- Purpose: a partition inside a lantern's base, with kerosene below and combustion air above. No fuel may reach the air side, even when the tank is overfilled.
- Heights from the standing plane, all on the tank's axis unless stated.
- Tank: 98.2 mm bore, open from below. At 31.5 mm it steps in to about 95 mm, then domes over.
- Burner: a 17 mm spigot hangs on the axis from 53.4 down to 44.4 mm. The tank must breathe round it.
- Filler: a 19 mm tube passes through the partition. Its axis runs through a point 40.9 mm behind centre at 45 mm height and leans back 40°. The lowest point of its mouth is at 47.4 mm.
- Two air tubes open above the partition at about 44 mm height.
- Negligible load, constant contact with kerosene.
- 200,000 a year.

Overfilling settles the shape. Fuel can rise only to the filler's mouth at 47.4 mm, so the opening for the burner has to end higher. I put its edge at 52.4 mm, 5 mm above, on a short neck at the top of a cone.

The cone also adds fuel room under the middle, while its low outer part leaves the tube mouths clear. The neck's bore is 17.2 mm, which leaves 0.1 mm round the spigot for the tank to breathe.

At the outside a 4.7 mm lip turns down. It gives the solder a long joint in the tank's bore, with 0.05 mm a side, and the deck is pushed up until it meets the tank's step.

It is 0.38 mm DC01 steel, drawn in four stages to a cone with a closed neck. The neck's end is trimmed off, the 19.1 mm filler hole is pierced, and the piece is tinned so that it solders and doesn't rust.

The part in FreeCAD (millimetres):

```python
"""Deck. Parts the fuel from the air chamber.

z = 0 is its lower edge, DECK_Z above the standing plane; only FILLER_AT is from the standing plane.
"""

import math

import FreeCAD as App
import Part
from FreeCAD import Vector

T = 0.38
GAP = 0.05  # room for solder
TANK_R = 49.5
DECK_Z, DECK_R = 27.05, TANK_R - T - GAP  # the deck is pushed up against the shoulder
SPIGOT_R = 8.5
VENT = 0.1
DECK_NECK_R = SPIGOT_R + VENT + T
DECK = [(DECK_NECK_R, 25.4, 0), (DECK_NECK_R, 20.5, 1.5), (24.5, 19, 8), (43.5, 4.7, 2), (DECK_R, 4.7, 1.5), (DECK_R, 0, 0)]
FILLER_AT = (0, 40.9, 45)
FILLER_LEAN = 40
FILLER_R = 9.5
FILLER_FOOT = -19
FILLER = App.Placement(Vector(*FILLER_AT), App.Rotation(Vector(1, 0, 0), -FILLER_LEAN))


def beside(rows, step):
    """The rows moved by step to their left."""
    ways = [(Vector(*b[:2], 0) - Vector(*a[:2], 0)).normalize() for a, b in zip(rows, rows[1:])]
    moved = []
    for (x, y, bend), a, b in zip(rows, ways[:1] + ways, ways + ways[-1:]):
        mitre = (a + b) * (step / (1 + a.dot(b)))
        moved.append((x - mitre.y, y + mitre.x, bend and max(bend - step if a.cross(b).z > 0 else bend + step, 0)))
    return moved


def section(rows, thickness=-T):
    """Sheet along the rows: to their right, or to their left if the thickness is positive."""
    outline = rows + beside(rows, thickness)[::-1]
    points = [Vector(x, 0, y) for x, y, bend in outline]
    corners = []
    for (x, y, bend), before, point, after in zip(outline, points[-1:] + points, points, points[1:] + points[:1]):
        if bend:
            a = (before - point).normalize()
            b = (after - point).normalize()
            half = a.getAngle(b) / 2
            reach = bend / math.tan(half)
            middle = point + (a + b).normalize() * (bend / math.sin(half) - bend)
            corners.append([point + a * reach, middle, point + b * reach])
        else:
            corners.append([point])
    edges = []
    for corner, following in zip(corners, corners[1:] + corners[:1]):
        if len(corner) == 3:
            edges.append(Part.Arc(*corner).toShape())
        edges.append(Part.LineSegment(corner[-1], following[0]).toShape())
    return Part.Face(Part.Wire(edges))


def shell(rows, thickness=-T):
    """A round piece of sheet."""
    return section(rows, thickness).revolve(Vector(0, 0, 0), Vector(0, 0, 1), 360)


filler_hole = Part.makeCylinder(
    FILLER_R + GAP,
    -2 * FILLER_FOOT,
    FILLER.multVec(Vector(0, 0, FILLER_FOOT)) - Vector(0, 0, DECK_Z),
    FILLER.Rotation.multVec(Vector(0, 0, 1)),
)

result = shell(DECK).cut(filler_hole)
Part.show(result)
```
